A tank of ultrapure water at 60 °C needs a removable lid, 30 a year, that keeps vapour in and dirt out. The tank's rim is 340 × 560 mm outside and 20 wide, with a 2 mm rubber gasket and M5 threads at x ±159, y −250, 0 and 250 from the lid's middle. A 19 mm fill tube enters at (0, 40) through a rubber grommet made for a 26 mm hole in 2 mm sheet. A round boss of 42 mm for a vent filter is welded in at (−100, −160). A block for the 0.65 kg fill valve is welded on top, 100 × 70 mm about (0, 175). Pressure inside stays near 200 Pa.

Vapour from ultrapure water condenses on the lid and drips back, so it is 316L. The grommet's groove asks for 2 mm sheet, and that is enough: 200 Pa on 0.19 m² lifts with only 38 N, little more than the lid's own weight of 3 kg.

The lid is a flat blank of 340 × 560, flush with the rim, and the laser cuts every opening in one setting. Six 5.5 mm holes match the rim's M5 threads. The fill tube's hole is 26 mm for the grommet. The vent boss gets 42.1 mm, 0.1 mm more than its diameter, so it drops in and needs little weld.

Under the valve's block the sheet stays unpierced, so no screw thread opens into the clean water.

The part in CadQuery (millimetres):

```python
"""Tank lid."""

import cadquery as cq

BOTH = (-1, 1)
CLEAR = {3: 3.4, 4: 4.5, 5: 5.5, 6: 6.6, 8: 9, 10: 11, 12: 13.5}  # clearance holes, ISO 273 medium
WELD_GAP = 0.1  # on the diameter of a hole that a boss is welded into
GROMMET_HOLE = 26
TANK = (340, 560, 490)
TANK_AT = (740, 380)
TANK_T = 2
TANK_LID_SCREWS = [(s * 159, y) for s in BOTH for y in (-250, 0, 250)]
FILL_Y = 420
VENT_AT = (-100, -160)
TANK_BOSS = (42, 14)


def make_tank_lid():
    return (
        cq.Workplane("XY")
        .rect(*TANK[:2])
        .extrude(TANK_T)
        .pushPoints(TANK_LID_SCREWS)
        .circle(CLEAR[5] / 2)
        .cutThruAll()
        .pushPoints([(0, FILL_Y - TANK_AT[1])])
        .circle(GROMMET_HOLE / 2)
        .cutThruAll()
        .pushPoints([VENT_AT])
        .circle((TANK_BOSS[0] + WELD_GAP) / 2)
        .cutThruAll()
    )


result = make_tank_lid()
```
